On a ball screw that reverses at up to 3,000 rpm, this part closes the inner rings of a preloaded bearing pair through a spacer. Distances are from the spacer's end face, outward.
- Screw: M12 x 1 thread, running out to 9 mm, where a pulley begins.
- Spacer: steel, 17 mm across, ground square.
- Around it, four fixed screw heads reach 3 mm out and leave a 29 mm circle free.
- It must press squarely, since a tilt would load the bearings unevenly.
- It is tightened by hand until the inner rings are clamped together; their faces are ground so that this gives a light preload. It must then stay put without harming the screw's thread.
- Axial load up to 4 kN in a collision.
- Quantity: 600 a year.

Squareness comes first, so thread and bearing face are cut in one chucking, in C45 bar.

The nut is 8 mm long, which uses the 9 mm available and leaves 1 mm to the pulley. With half the thread's cylinder in shear, π x 11.4 x 8 x 0.5 = 143 mm², so 4 kN gives 28 MPa.

Its 22 mm diameter turns freely inside the 29 mm circle. An ordinary open spanner has to get past the fixed screw heads, so two flats, 19 across, are cut only in the outer 4.5 mm. They start 3.5 mm from the spacer, half a millimetre beyond the heads.

A radial M3 hole, halfway along and a quarter turn from the flats, takes a brass-tipped set screw. The soft tip locks on the screw's thread without marking it.

The model, in CadQuery:

```python
"""Locknut. M12 x 1, with two spanner flats and a set screw; z = LOCKNUT_L bears on the spacer."""

import cadquery as cq

LEAD_IN = 0.5
JOURNAL_D = 12
LOCKNUT_D = 22
LOCKNUT_L = 8
LOCKNUT_FLATS = 19
LOCKNUT_FLAT_L = 4.5
SET_SCREW_D = 3

flats = (
    cq.Workplane("XY")
    .rarray(LOCKNUT_FLATS + LOCKNUT_D, 1, 2, 1)
    .box(LOCKNUT_D, LOCKNUT_D, LOCKNUT_FLAT_L, centered=(True, True, False))
)

set_screw = (
    cq.Workplane("XZ", origin=(0, 0, LOCKNUT_L / 2))
    .circle(SET_SCREW_D / 2)
    .extrude(-LOCKNUT_D / 2)
)

nut = (
    cq.Workplane("XY")
    .circle(LOCKNUT_D / 2)
    .extrude(LOCKNUT_L)
    .edges("%CIRCLE")
    .chamfer(LEAD_IN)
    .faces(">Z")
    .workplane()
    .hole(JOURNAL_D)
    .cut(flats)
    .cut(set_screw)
)

result = nut
```
